We need the driven pulley for a ball screw nut that lifts a robot's tool shaft. The nut hangs in a support with its end face down; call that face zero and measure downward.

The nut's end is Ø39.5, with four M4 threads, 11 mm deep, on a 31 mm circle, and a Ø20 shaft passes through. A 12 mm wide GT3 belt, 3 mm pitch, 399 mm long, runs from 1 to 13 mm. It comes from a flanged 44-tooth pulley 125.9 mm away, and the nut must turn at 44/54 of the motor's speed. Above, the support's roof has its underside at -1 mm and a Ø48.3 bore round the nut; the nut's bearing ends at -5 mm. The chamber below the roof is Ø61. The next part below starts at 28 mm.

It sees 1.7 N m plus friction at peak, up to 3,300 rpm. Yearly need: 1,200.

The ratio gives 54 teeth, Ø50.8 over the tips, which fits the Ø61 chamber with the belt on. It is turned from toothed 6061 stock.

The trouble is at the top. The pulley must reach up over the nut's end to be centred, but the support's roof starts only 1 mm above the nut's face and its bore is Ø48.3, smaller than the teeth. So the toothed part, 14 mm high, stops level with the nut's face, and a Ø46 hub goes on 3 mm higher, into the bore, with 1.1 mm of air all round. Its top stays 2 mm short of the bearing.

A Ø39.5 recess in that hub fits the nut. Below it is a 7 mm web with four screw holes, and then a second recess 7 mm deep, which hides the 4 mm screw heads and takes out weight. The screws go in from below. The Ø22 hole clears the shaft.

The model, in build123d:

```python
"""Screw nut pulley. z = 0 is its lower end and z points up; the nut's end face is at z = 14."""

import functools
import math
from types import SimpleNamespace
from build123d import *

CLEAR = {3: 3.4, 4: 4.5, 5: 5.5, 6: 6.6, 8: 9}
LEAD_IN = 0.5
FRAME_60 = SimpleNamespace(side=60, flange=7, pilot=50, pilot_h=3, circle=70, screw=5, shaft=14, reach=30, shoulder=3.5, end_screw=5, rotor=30, key=(5, 12, 3), key_at=14, encoder=20)
FRAME_TOP = 58
SCREW_NUT = SimpleNamespace(length=45, seat=39.5, circle=31, face=-9, ring=(-4, 25))
SUPPORT_H = 24
BELT_PITCH = 3
PITCH_LINE = 0.38
TOOTH_H = 1.14
TOOTH_TIP_R = 0.85
FLANK_SHIFT = 0.61
LAND_R = 0.25
GROOVE_PLAY = 0.03
LIFT_BELT = SimpleNamespace(large=54, small=44, length=399, width=12)
ROLL_BELT = SimpleNamespace(large=64, small=20, length=282, width=15)
FIRST_BELT = SimpleNamespace(large=72, small=20, length=357, width=9)
BELT_PLAY = 2
PULLEY_RECESS = 3
PULLEY_WEB = 7
PULLEY_BORE = 22
PULLEY_HUB = 46
LIFT_FLANGE = SimpleNamespace(d=47, boss=20, h=4, frame=FRAME_60)
BRIDGE_H = 22.5


def polar(radius, degrees):
    return Vector(radius * math.cos(math.radians(degrees)), radius * math.sin(math.radians(degrees)))


def bolt_circle(d, count, start=0):
    return [tuple(polar(d / 2, start + 360 * k / count))[:2] for k in range(count)]


def pitch_r(teeth):
    return teeth * BELT_PITCH / (2 * math.pi)


def tip_r(teeth):
    return round(pitch_r(teeth) - PITCH_LINE, 2)


PINION_H, FIRST_H, LIFT_H = (belt.width + BELT_PLAY for belt in (ROLL_BELT, FIRST_BELT, LIFT_BELT))
LIFT_MOTOR_Z = FRAME_TOP + BRIDGE_H
LIFT_PULLEY_Z = LIFT_MOTOR_Z - FRAME_60.shoulder - LIFT_FLANGE.h - LIFT_H
SCREW_NUT_Z = FRAME_TOP + SUPPORT_H
SCREW_PULLEY_H = round(SCREW_NUT_Z + SCREW_NUT.face + PULLEY_RECESS - LIFT_PULLEY_Z)


def broken(*points):
    """A half section (r, z); a third number chamfers that corner."""
    cut = []
    for before, point, after in zip(points[-1:] + points[:-1], points, points[1:] + points[:1]):
        here = Vector(*point[:2])
        ways = [(Vector(*other[:2]) - here).normalized() * point[2] for other in (before, after)] if len(point) > 2 else [Vector()]
        cut += [tuple(here + way)[:2] for way in ways]
    return cut


def section(points):
    with BuildSketch(Plane.XZ) as half:
        Polygon(*points, align=None)
    return half.sketch


def belt_tooth(play=0):
    """The tooth stands on x = 0 and points along -x: a round tip between two arcs struck from its root line."""
    tip, hub = Vector(TOOTH_TIP_R - TOOTH_H, 0), Vector(0, -FLANK_SHIFT)
    flank_r = TOOTH_TIP_R + (tip - hub).length + play
    with BuildSketch() as tooth:
        with BuildLine():
            joint, root = hub + (tip - hub).normalized() * flank_r, hub + polar(flank_r, 85)
            RadiusArc(joint, root, flank_r)
            RadiusArc((root.X, -root.Y), (joint.X, -joint.Y), flank_r)
            ThreePointArc(joint, (-TOOTH_H - play, 0), (joint.X, -joint.Y))
            Line(root, (root.X, -root.Y))
        make_face()
    return tooth.face()


@functools.cache
def pulley_stock(teeth):
    """The section of the toothed aluminium bar from which a pulley is turned."""
    with BuildSketch() as stock:
        Circle(tip_r(teeth))
        with PolarLocations(tip_r(teeth), teeth):
            add(belt_tooth(GROOVE_PLAY), mode=Mode.SUBTRACT)
        fillet(stock.vertices().filter_by(lambda v: Vector(v).length > tip_r(teeth) - 0.01), LAND_R)
    return stock.face()


def rim(teeth):
    """A radius just outside the teeth."""
    return tip_r(teeth) + 1


SCREW_PULLEY_WEB = SCREW_PULLEY_H - PULLEY_RECESS - PULLEY_WEB
SCREW_PULLEY_PROFILE = broken((SCREW_NUT.seat / 2, 0, LEAD_IN), (rim(LIFT_BELT.large), 0), (rim(LIFT_BELT.large), LIFT_H), (PULLEY_HUB / 2, LIFT_H), (PULLEY_HUB / 2, SCREW_PULLEY_H, LEAD_IN),
                              (SCREW_NUT.seat / 2, SCREW_PULLEY_H, LEAD_IN), (SCREW_NUT.seat / 2, SCREW_PULLEY_H - PULLEY_RECESS), (PULLEY_BORE / 2, SCREW_PULLEY_H - PULLEY_RECESS),
                              (PULLEY_BORE / 2, SCREW_PULLEY_WEB), (SCREW_NUT.seat / 2, SCREW_PULLEY_WEB))
profile = SCREW_PULLEY_PROFILE
teeth = LIFT_BELT.large
height = SCREW_PULLEY_H
nut = SCREW_NUT

with BuildPart() as pulley:
    extrude(pulley_stock(teeth), height, dir=(0, 0, 1))
    revolve(section(profile), Axis.Z, mode=Mode.INTERSECT)
    with Locations(*bolt_circle(nut.circle, 4)):
        Hole(CLEAR[4] / 2)

result = pulley.part
```
